- Floor of a robot's turret: two uprights carrying the arm stand on it, and a slewing ring turns it from below.
- Datum: the slewing axis; minus is forward.
- Below: a ring-shaped face, 160 to 268 mm across, with twelve M10 screws on a 184 mm circle coming up from underneath.
- Above: two uprights 20 mm thick, centred 52 mm left and right, with M10 threads at −38, 10, 115 and 155 mm and 8 mm dowel holes at −14 and 135 mm.
- Cladding meets its edges 192 mm to each side, 124 mm ahead and 176 mm behind, and is held there by M4 screws.
- Cables rise on the axis through an M20 gland.
- A circuit board stands on top on four M3 standoffs, 113.5 and 176.5 mm to the left, at −25.5 and 115.5 mm.
- Tipping moment up to 1,300 N m.
- 40 a year.

Ring and uprights meet on two flat faces, so this is a plain plate, laser-cut from 15 mm 6061 and drilled. Its outline, 384 × 300 mm, is simply the space inside the cladding.

The thickness comes from the threads. The ring's M10 screws get 14 mm of thread in the plate, and the most loaded one sees 4 × 1,300 / (12 × 0.184) = 2.4 kN. The edges also have room for the cladding's M4 threads at mid-height.

The uprights are screwed from below. The screws at 115 mm lie over the ring's face, so all eight heads are countersunk. Four 8 mm dowels are pressed in, and their places are reamed together with the uprights; that fixes the arm's axis without close hole tolerances. The ring's face and the uprights' seats are masked from paint. Tapped holes for a circuit board complete it.

The part in CadQuery (millimetres):

```python
"""Turret base. The origin is on the slewing axis at ground level, 440 mm below the plate; +x is the robot's left, -y is forward."""

import cadquery as cq

RING_INNER_PCD = 184
TURRET_X, TURRET_Y, TURRET_Z, BASE_TOP = 192, (-127, 178), 440, 455
SKIN = 2
PANEL = 3
PIN_SEAT = 7.98  # press fit for ISO 2338 pins 8 m6
PITCH = {3: 0.5, 4: 0.7}
TURRET_BOARD = (150, 72)
BOARD_INSET = 4.5
SILL_Z = (TURRET_Z + BASE_TOP) / 2
FRONT, BACK = TURRET_Y[0] + PANEL, TURRET_Y[1] - SKIN


def grid(us, vs):
    return [(u, v) for u in us for v in vs]


def tap(body, face, centres, d, reach):
    """Tapped holes, blind with the core drill's run-out, for screws that reach that far into the face."""
    pitch = PITCH[d]
    depth = reach + 1.5 * pitch
    return body.copyWorkplane(face).pushPoints(centres).cboreHole(d - pitch, d, depth, depth + 2 * pitch)


top = cq.Workplane("XY", origin=(0, 0, BASE_TOP))
bottom = cq.Workplane("YX", origin=(0, 0, TURRET_Z))
left = cq.Workplane("YZ", origin=(TURRET_X, 0, 0))
right = cq.Workplane("ZY", origin=(-TURRET_X, 0, 0))
front = cq.Workplane("XZ", origin=(0, FRONT, 0))
back = cq.Workplane("ZX", origin=(0, BACK, 0))

# plate with the centre bore, the foot dowels and the turret screws
base = (
    cq.Workplane("XY", origin=(-TURRET_X, FRONT, TURRET_Z))
    .box(2 * TURRET_X, BACK - FRONT, BASE_TOP - TURRET_Z, centered=False)
    .copyWorkplane(top)
    .hole(20)
    .copyWorkplane(top)
    .pushPoints(grid((-52, 52), (-14, 135)))
    .hole(PIN_SEAT)
    .copyWorkplane(top)
    .polarArray(RING_INNER_PCD / 2, 15, 360, 12)
    .hole(10)
)

# foot screws, countersunk from below
base = (
    base.copyWorkplane(bottom)
    .pushPoints(grid((-38, 10, 115, 155), (-52, 52)))
    .cskHole(11, 2 * (1.12 * 10 + 0.03), 90)
)

# sill, shell, slot and front screws
base = tap(base, left, [(y, SILL_Z) for y in (-105, 25, 155)], 4, 12 - PANEL)
base = tap(base, right, [(SILL_Z, y) for y in (-105, 25, 155)], 4, 12 - PANEL)
base = tap(base, back, [(SILL_Z, x) for x in (-165, -85, -25, 25, 85, 165)], 4, 12 - SKIN)
base = tap(base, front, [(x, SILL_Z) for x in (-165, 0, 165)], 4, 12 - PANEL)

# turret board, its length along y
w, h = (size / 2 - BOARD_INSET for size in TURRET_BOARD)
base = tap(base, top, grid((145 - h, 145 + h), (45 - w, 45 + w)), 3, 5)

result = base
```
